The operator of a tool grinder tilts its wheel arm up to 40 degrees either way and needs to read the angle at the joint. The arm ends in a round seat, 98.42 mm in diameter and 12.5 mm wide, measured from the joint face; behind it the arm steps up to 100 mm. The fixed side of the joint has a 100 mm rim with an index line that runs up to the joint face. The scale goes round the arm's seat and turns with it. Nothing loads it, but hands and abrasive dust rub over it. 300 are wanted a year, at little cost.

A flat strip is far cheaper than graduating the casting itself. It is laser-cut from 0.76 mm aluminium, rolled to a ring, tumbled to take off sharp edges, engraved on an arbor and glued on.

That thickness brings the ring to 100 mm outside, flush with the rim on one side and the arm's step on the other, so no edge catches a hand. The inside leaves 0.03 mm all round for glue. It is 12 wide, half a millimetre less than the seat, and so stays clear of the joint face.

There are 180 lines, one each 2 degrees, 1.7 mm apart. They start at the edge next to the index line. Each fifth is 6 long and the others 3.6, so tens of degrees stand out. Engraved lines outlast printed ones in grit. The 0.3 mm seam falls between two lines.

Lines alone couldn't be read: nothing would show which one is zero or tell 10 degrees from 20. So figures 3 mm high are engraved in the 6 mm beyond the long lines: 0 at the long line opposite the seam, and 10, 20, 30 and 40 each way from it. They run away from the joint face, so that they stand upright for the operator at the index line, and two of them take up 3.9 of the 6 mm. The ring can't pass the rim or the step, so it goes on its seat, with slow-setting glue, before the arm is fitted. With the arm at zero tilt it is then turned until its 0 meets the index line, and left to set.

CAD program (build123d, mm):

```python
"""Tilt scale. z = 0 is its edge next to the index line, 0.5 mm from the joint face."""

from math import cos, pi
from build123d import *

Z = Vector(0, 0, 1)
ORIGIN = (0, 0, 0)
CUT = Mode.SUBTRACT
TICK_W = 0.3
RING_D = 100
SCALE_T, SCALE_TICKS, SCALE_SEAM = 0.76, 180, 0.3
TILT_SCALE_W, TILT_RANGE = 12, 40
FIGURE_H, FIGURE_PITCH, FIGURE_Z = 3, 2.25, 7.2  # the last is where the first figure's strokes start
STROKES = {  # of each figure, from (u, v) to (u, v), in halves of its height
    "0": [(0, 0, 1, 0), (0, 2, 1, 2), (0, 0, 0, 2), (1, 0, 1, 2)],
    "1": [(0.5, 0, 0.5, 2)],
    "2": [(0, 0, 1, 0), (0, 0, 0, 1), (0, 1, 1, 1), (1, 1, 1, 2), (0, 2, 1, 2)],
    "3": [(0, 0, 1, 0), (0, 1, 1, 1), (0, 2, 1, 2), (1, 0, 1, 2)],
    "4": [(0, 1, 0, 2), (0, 1, 1, 1), (1, 0, 1, 2)],
}


def aim(at, way, across=None):
    """A place whose z points along way, and whose x along across."""
    return Plane(Vector(at), x_dir=across, z_dir=way).location


def boss(d, places, way, height, mode=Mode.ADD):
    with Locations(*[aim(at, way) for at in places]):
        Cylinder(d / 2, height, align=(Align.CENTER, Align.CENTER, Align.MIN), mode=mode)


def drill(d, places, way, depth):
    boss(d, places, way, depth, CUT)


def outline(points, plane=Plane.XY):
    """A face through the corners; a third number rounds that corner."""
    with BuildSketch(plane) as sketch:
        with BuildLine():
            Polyline(*[point[:2] for point in points], close=True)
        make_face()
        for u, v, radius in (point for point in points if any(point[2:])):
            fillet(sketch.vertices().sort_by_distance((u, v, 0))[0], radius)
    return sketch.sketch


GRAVED = [(-TICK_W * cos(pi / 6), 0), (TICK_W * cos(pi / 6), -TICK_W), (TICK_W * cos(pi / 6), TICK_W)]  # a graver's vee


def tick_length(k, long):
    return 0.6 * long if k % 5 else long


def ticks(d, count, start, long):
    """Engraved lines round z, rising from start; each fifth is longer."""
    for high in (tick_length(0, long), tick_length(1, long)):
        groove = extrude(outline(GRAVED), high, dir=Z, mode=Mode.PRIVATE)
        with Locations(*[Rot(0, 0, 360 * k / count) * Pos(d / 2, 0, start) for k in range(count) if tick_length(k, long) == high]):
            add(groove, mode=CUT)


def figures(text, d, angle, start):
    """Engraved figures in line with the line at that angle; they run along z from start."""
    half, way = (FIGURE_H - TICK_W) / 2, Vector(1, 0, 0).rotate(Axis.Z, angle)
    with BuildSketch(Plane(way * (d / 2 - TICK_W) + Z * start, x_dir=Z, z_dir=way)) as sketch:
        for k, figure in enumerate(text):
            for u, v, u_end, v_end in STROKES[figure]:
                with Locations((k * FIGURE_PITCH + half * (u + u_end) / 2, half * ((v + v_end) / 2 - 1))):
                    Rectangle(half * (u_end - u) + TICK_W, half * (v_end - v) + TICK_W)
    extrude(sketch.sketch, 2 * TICK_W, dir=way, mode=CUT)


def make_ring(bore, outside, thick):
    with BuildPart() as ring:
        boss(outside, [ORIGIN], Z, thick)
        drill(bore, [ORIGIN], Z, thick)
    return ring.part


d = RING_D
width = TILT_SCALE_W

with BuildPart() as band:
    add(make_ring(d - 2 * SCALE_T, d, width))
    ticks(d, SCALE_TICKS, 0, width / 2)
    for tilt in range(-TILT_RANGE, TILT_RANGE + 1, 10):  # 0 lies opposite the seam
        figures(str(abs(tilt)), d, 180 + tilt, FIGURE_Z)
    with Locations(Rot(0, 0, 180 / SCALE_TICKS) * Pos(d / 2, 0, width / 2)):
        Box(4, SCALE_SEAM, width, mode=CUT)

result = band.part
```
